On top of a robot's turret, this housing covers the place where a slip ring's leads come up through a 28 mm hole on the turret's axis, and protects their joints from rain and mud. It stands on a flat 12 mm plate between two upright cheeks 104 mm apart, with a rotating coupling 31 mm ahead of the axis; one 8 mm and two 4 mm leads leave it upward, and two large connectors sit in a separate cover on its back, which needs a 70 x 40 mm opening centred 42 mm above the plate. It can be fixed only from below, before the turret is closed, while the leads are drawn out and wired afterwards from behind; 25 are needed a year.

Because wiring comes after fixing, the box is open below and at the back. I mill it from solid 6061: at 25 a year that is cheaper than a casting, and it has no seams to leak.

It is 96 x 88 x 76 mm, which leaves 8 mm to each cheek. It starts 24 mm ahead of the axis, 7 mm short of the coupling, and most of its length lies behind, toward the cover.

The side walls are 4 mm, but the end walls are 11 mm, since they take all the screws. Four M5 threads, 12 mm deep in the lower rim, are reached from under the plate. Four M4 threads round the window hold the cover and stop at 9.5 mm, short of the inside, so water can't follow them.

The roof is 5 mm thick, with one M16 and two M12 threads for cable glands. The pocket's 12 mm corners let a stout cutter reach its full depth.

CAD program (CadQuery, mm):

```python
"""Turret junction box. Stands upside down over the slip ring, whose leads are drawn out through the window to the sockets in the lid.
The origin is the middle of the roof's outer face, 24 behind the turret's axis; x points to the rear and z down to the plate."""

import cadquery as cq

TURRET_BOX = (96, 88, 76)
TURRET_BOX_X = 24
TURRET_WINDOW, TURRET_WINDOW_H, TURRET_LID_SCREWS = (70, 40), 42, [(y, z) for y in (-37, 37) for z in (11, 69)]  # in the box's back, under the lid
TURRET_GLANDS = {"panel": (16, (0, 0)), "speaker": (12, (2, -26)), "slew sensor": (12, (26, -16))}


def pad(length, width, height, radius, z=0):
    """A block with round upright edges, standing on z."""
    return (
        cq.Workplane("XY", origin=(0, 0, z))
        .box(length, width, height, centered=(True, True, False))
        .edges("|Z")
        .fillet(radius)
    )


def case(size, wall, ends, floor, radius):  # the lower rim stands on flange sealant, which is not drawn; the cover has a rubber gasket
    """A box from the solid, open toward +z, whose end walls or corners take the screws."""
    length, width, height = size
    return pad(length, width, height, 4).cut(pad(length - 2 * ends, width - 2 * wall, height, radius, z=floor))


length, _, height = TURRET_BOX
window = cq.Sketch().rect(*TURRET_WINDOW).vertices().fillet(6.5)

box = (
    case(TURRET_BOX, 4, 11, 5, 12)
    .faces(">Z")
    .workplane(origin=(0, 0, 0))
    .rarray(length - 10, 60, 2, 2)
    .hole(5, 12)
    .faces(">X")
    .workplane(origin=(0, 0, height - TURRET_WINDOW_H))
    .placeSketch(window)
    .cutBlind(-15)
    .faces(">X")
    .workplane(origin=(0, 0, 0))
    .pushPoints([(y, height - z) for y, z in TURRET_LID_SCREWS])
    .hole(4, 9.5)
)
for size, (x, y) in TURRET_GLANDS.values():
    box = box.faces("<Z").workplane(origin=(0, 0, 0)).pushPoints([(x - TURRET_BOX_X, y)]).hole(size, 5)

result = box
```
